- Purpose: to cover half the circle round a robot's swing reducer and end stops, so that no hand gets in. An equal piece covers the other half.
- Datum: the upright swing axis, and the flat top face of the fixed base, which reaches out to radius 435 mm, but only to 426 mm at the bolt pockets, 45° to either side of the half's middle.
- Supports: three lugs on the base, at the middle of the half and 60° to either side, 58 mm high. Their outer faces lie on a cone of radius 427 mm, 1 mm above the base, that leans in by 9.6°. They can be tapped.
- To be covered: fixed parts up to radius 385 mm and 128 mm high, and up to radius 365 mm and 233 mm high.
- Above: the foot of the turning column, radius 375 mm, whose underside is 236 mm up at its lowest and slopes up to 246 mm at two opposite sides. Its upright rim is at least 20 mm high, with two pads that reach radius 377 mm. Outside the rim, nothing on the column hangs lower than 280 mm up. It must not be touched.
- Beside: at one joint of the two halves, a junction box on the base's side. Its near face stands 441 mm from the axis, and it rises 84 mm above the flat top face.
- The stops are serviced with the robot built, so the guard must come off sideways.
- Washed down. 600 a year.

The lugs' cone decides the form: a half cone that lies on all three and leans in by 9.6°. Its inside radius is 427 mm at the foot, and it runs 234 mm up the slope. The top edge ends 4 to 14 mm below the level of the column's underside and 13 mm outside its rim. The slot between them is 19 mm at its widest, which keeps out a hand but not a finger. A finger reaches 120 mm through it (ISO 13857), and the fixed part at radius 365 mm stands only 23 mm inside the edge and 3 mm below the turning foot, where a finger can be sheared. So the side must run 270 mm up the slope, not 234 mm as drawn. Its edge then stands 267 mm up, beside the foot's rim and 5 to 7 mm outside it, and a finger gets no more than 20 mm in. The foot hangs 1 mm above the base, so water can leave.

Sheet steel of 2 mm is stiff enough once it is curved, and it rolls well in DC01. The blank is laser-cut as a piece of a ring, rolled step by step along lines through the cone's apex, drilled in a jig and painted black.

Two 6.6 mm holes at each outer lug, 15 and 45 mm up the slope, take M6 screws from outside. Four screws free the half, and it pulls straight off, 12 mm clear of the junction box. Each end stops 0.1° short of the half circle, which leaves about 1.5 mm between the two halves.

CAD program (FreeCAD, mm):

```python
"""Swing guard. z points up the swing axis, from 88 mm below the base's flat top face; the half's middle lies toward +x."""

import math
import FreeCAD as App
import Part
from FreeCAD import Vector

X = Vector(1, 0, 0)
Y = Vector(0, 1, 0)
Z = Vector(0, 0, 1)


def polar(radius, angle, centre=(0, 0)):
    return centre[0] + radius * math.cos(math.radians(angle)), centre[1] + radius * math.sin(math.radians(angle))


CLEARANCE = {3: 3.4, 4: 4.5, 5: 5.5, 6: 6.6, 8: 9, 10: 11, 12: 13.5, 16: 17.5, 20: 22, 24: 26}


def clear(spots, out, size, depth):
    over = 2
    return [Part.makeCylinder(CLEARANCE[size] / 2, depth + over, spot + out * over, out * -1) for spot in spots]


def both(size, middle=0):
    return middle - size, middle + size


def half_section(points):
    """The face that (radius, z) points enclose."""
    corners = [Vector(r, 0, z) for r, z in points]
    return Part.Face(Part.makePolygon(corners + corners[:1]))


GUARD_SEAT = 88
GUARD_SHEET, GUARD_RADIUS, GUARD_LEAN, GUARD_SLANT, GUARD_HALF = 2, 427, 9.6, 234, 89.9  # inside at its foot; degrees; along its side; degrees
GUARD_FOOT = GUARD_SEAT + 1
GUARD_LUG_AT = 60


def on_guard(slant, out=0):
    """Radius and z, so far up the guard's side and so far out from its inside."""
    return polar(out, GUARD_LEAN, polar(slant, 90 + GUARD_LEAN, (GUARD_RADIUS, GUARD_FOOT)))


def guard_screws(angle, out=0):
    """The spots of one lug's two screws, and their way out."""
    spots = [Vector(*polar(r, angle), z) for r, z in (on_guard(slant, out) for slant in (15, 45))]
    turn = App.Rotation(Z, angle) * App.Rotation(Y, -GUARD_LEAN)
    return spots, turn.multVec(X)


GUARD_HOLES = []
for angle in both(GUARD_LUG_AT):
    GUARD_HOLES += clear(*guard_screws(angle, GUARD_SHEET), 6, GUARD_SHEET + 0.5)

side = half_section([on_guard(0), on_guard(0, GUARD_SHEET), on_guard(GUARD_SLANT, GUARD_SHEET), on_guard(GUARD_SLANT)])
guard = side.rotated(Vector(0, 0, 0), Z, -GUARD_HALF).revolve(Vector(0, 0, 0), Z, 2 * GUARD_HALF)
guard = guard.cut(GUARD_HOLES)

result = guard
Part.show(result)
```
